- Rear half of a joint between two busbar trunking lengths. It stays on one length, carries the other during fitting and takes earth current across.
- Datum: joint middle, +x toward its own length; both casings' backs lie in one plane.
- Joint area to cover: 200 × 98 mm. A 3 mm foam gasket of 189 × 98 mm with an opening of 176 × 88 mm, to be squeezed to 2 mm, lies between.
- Screw points: (±78, ±34.5). Clinch nuts with 8.7 mm shanks, 3.3 kN each.
- Own casing: 3 mm rivets at (50, ±34.5).
- Next casing: slots 12 × 5.4 mm at (−21.5, ±37), for 5 mm pins. They must place it along and across the run, and bear about 40 N.
- Two 3 mm pins at (50, ±15) pass on into the own casing.
- Earth fault: 1.5 million A²s.
- The wall is 25 mm behind the casings. Yearly need: 20,000.

Earth current, clinched nuts and a 3.3 kN clamp at each screw suit a plain steel stamping. I use 1.5 mm galvanised sheet, left unpainted so that it makes contact. The casings are painted, so they must be masked to bare zinc where the four screw pads bear, or the earth path isn't sure.

The main face must stand 2 mm off the casings to squeeze the gasket, yet touch them at the screws. Round pads embossed 2 mm high do both: their flats are 14 mm across and bear right under the clamp. Smaller pads carry the rivets. Two long ribs of the same height stiffen the plate and support the 3 mm pins.

The pin holes for the next casing lie at opposite ends of its two slots, at x = −24.8 and −18.2. One pin stops it each way along the run, with 0.2 mm to spare, while the slots' width sets it across.

At the nut holes the plate keeps (98 − 17.4) × 1.5 = 121 mm², which the fault warms by about 4 K.

CAD program (build123d, mm):

```python
"""Back plate. Its origin lies on the face toward the casing. The bolts' pads bear on both casings and carry the earth across the joint."""

from build123d import *

POLES, POLE_PITCH = 4, 15
BOLT_X = 78
BOLT_Y = 34.5
SLOT_X, SLOT_Y, SLOT_L, SLOT_W = 21.5, 37, 12, 5.4  # in the next casing's back, for the locating pins
RIVET_HOLE = 3.1
ANCHOR_D = 3
JOINT_L = 200
JOINT_W = 98
PLATE_END_W, PLATE_NOTCH_YS, PLATE_NOTCH_W, PLATE_NOTCH_D = 82, (20.5, -3.5), 6, 5
PLATE_T, PLATE_R, EMBOSS_H, PAD_D = 1.5, 1, 2, 14
STIFFENER_Y, STIFFENER_L, STIFFENER_W = 14, 168, 10
PLATE_RIVET_X, RIVET_PAD_D = 50, 9
LOCATOR_D = 5
NUT_SHANK_D = 8.7
POLE_YS = [((POLES - 1) / 2 - k) * POLE_PITCH for k in range(POLES)]
BUS_YS = [y - POLE_PITCH / 2 for y in POLE_YS[:-1]]
BOLTS = [(x, y) for x in (BOLT_X, -BOLT_X) for y in (BOLT_Y, -BOLT_Y)]
PLATE_RIVETS = [(PLATE_RIVET_X, y) for y in (BOLT_Y, -BOLT_Y)]
ANCHORS = [(PLATE_RIVET_X, y) for y in (BUS_YS[0], BUS_YS[-1])]
LOCATORS = [(-SLOT_X - way * (SLOT_L - SLOT_W) / 2, way * SLOT_Y) for way in (1, -1)]  # at opposite ends of the next casing's slots, so that they set it lengthwise too


def level(z):
    """The plane at that height over the plate's main face, which lies 2 mm behind the casings' backs."""
    return Plane.XY.offset(z)


def back_plate_points():
    """The back plate's outline; both ends are notched alike."""
    end, floor = JOINT_L / 2, JOINT_L / 2 - PLATE_NOTCH_D
    notches = [(x, way * PLATE_NOTCH_W / 2 - y) for y in PLATE_NOTCH_YS for x, way in ((end, -1), (floor, -1), (floor, 1), (end, 1))]
    half = [(floor, -JOINT_W / 2), (end, -PLATE_END_W / 2), *notches, (end, PLATE_END_W / 2), (floor, JOINT_W / 2)]
    return [*half, *[(-x, -y) for x, y in half]]


with BuildPart() as plate:
    with BuildSketch() as outline:
        Polygon(*back_plate_points(), align=None)
        fillet(outline.vertices(), PLATE_R)
    extrude(amount=-PLATE_T)
    for z, mode in ((0, Mode.ADD), (-PLATE_T, Mode.SUBTRACT)):
        with BuildSketch(level(z)):  # embossed pads, and two ribs that stiffen the joint
            with Locations(*BOLTS):
                Circle(PAD_D / 2 + EMBOSS_H)
            with Locations(*PLATE_RIVETS):
                Circle(RIVET_PAD_D / 2 + EMBOSS_H)
            with GridLocations(0, 2 * STIFFENER_Y, 1, 2):
                SlotOverall(STIFFENER_L + 2 * EMBOSS_H, STIFFENER_W + 2 * EMBOSS_H)
        extrude(amount=EMBOSS_H, taper=45, mode=mode)
    with Locations(*BOLTS):
        Hole(NUT_SHANK_D / 2)
    with Locations(*PLATE_RIVETS):  # two rivets keep it on its own length while the joint is open
        Hole(RIVET_HOLE / 2)
    with Locations(*LOCATORS):  # for the pins that carry the next casing and line up its bolt holes
        Hole(LOCATOR_D / 2)
    with Locations(*ANCHORS):  # for the 3 mm pins that fix the insulating rail inside the own casing
        Hole(ANCHOR_D / 2)

result = plate.part
```
